- Job: lie level with a table while a flat carton sleeve is laid across it, then swing up 90° and press the sleeve's front wall upright.
- Datum: the carton's lower front corner at its bottom crease; x along the carton, y rearward, z up from the table.
- Axis: parallel to x, at y −10, z −10.
- Seat: a shaft's flat at z −4, 10.6 wide, from x 29 to 121, with M4 threads at x 40, 75 and 110, y −10.
- Table edge at y 3.
- Once the plate is up, a head comes down to z 25 on the narrowest carton. The shortest carton is 60 long in x.
- The drive can put 8.9 N m on the shaft if a carton jams, with the air at 0.8 MPa.
- Card slides over the face, so nothing may stand proud.
- Needed: 60 a year.

The seat and the table level leave 4 mm for the thickness, so I cut the plate from 4 mm 304 sheet. It stays flat, and card doesn't wear it.

It reaches from y −44 to −3. After the quarter turn the outer edge stands at z 24, which is 1 mm under the head on the narrowest carton. On its way it passes z 25.4, so the head must lift before the plate swings back. The inner edge is 6 mm short of the table edge when level, and 0.8 mm at the closest point of its swing.

In x it covers 30 to 120, so it meets a short carton as well as a long one. The corners are rounded by 4.

Three countersunk M4 screws leave the face smooth.

In a jam, 8.9 N m at the outer edge, 34 mm from the axis, is 262 N. The plate leaves its seat 5.3 mm from the axis, so the moment there is 7.5 N m, and 90 × 4 mm of steel sees about 31 MPa.

The model, in FreeCAD:

```python
"""Squaring plate."""

import FreeCAD as App
import Part
from FreeCAD import Vector

HINGE = 10  # each folding axis lies this far outside both faces of its crease
SQUARING_PLATE = (30, 120, -44, -3)
SQUARING_BOLTS = (40, 75, 110)
SQUARING_T = 4
CLEAR = {3: 3.4, 4: 4.5, 5: 5.5, 6: 6.6, 8: 9, 10: 11}


def countersink(shape, points, way, d, depth):
    """For ISO 10642 heads."""
    tools = []
    for p in points:
        tools.append(Part.makeCylinder(CLEAR[d] / 2, depth, p, way))
        tools.append(Part.makeCone(1.12 * d, d / 2, 0.62 * d, p, way))
    return shape.cut(tools)


x0, x1, y0, y1 = SQUARING_PLATE
plate = Part.makeBox(x1 - x0, y1 - y0, SQUARING_T, Vector(x0, y0, -SQUARING_T))
corners = [e for e in plate.Edges if e.BoundBox.ZLength > SQUARING_T / 2]
plate = plate.makeFillet(4, corners)
bolts = [Vector(u, -HINGE, 0) for u in SQUARING_BOLTS]
plate = countersink(plate, bolts, Vector(0, 0, -1), 4, SQUARING_T)

result = plate.removeSplitter()
Part.show(result)
```
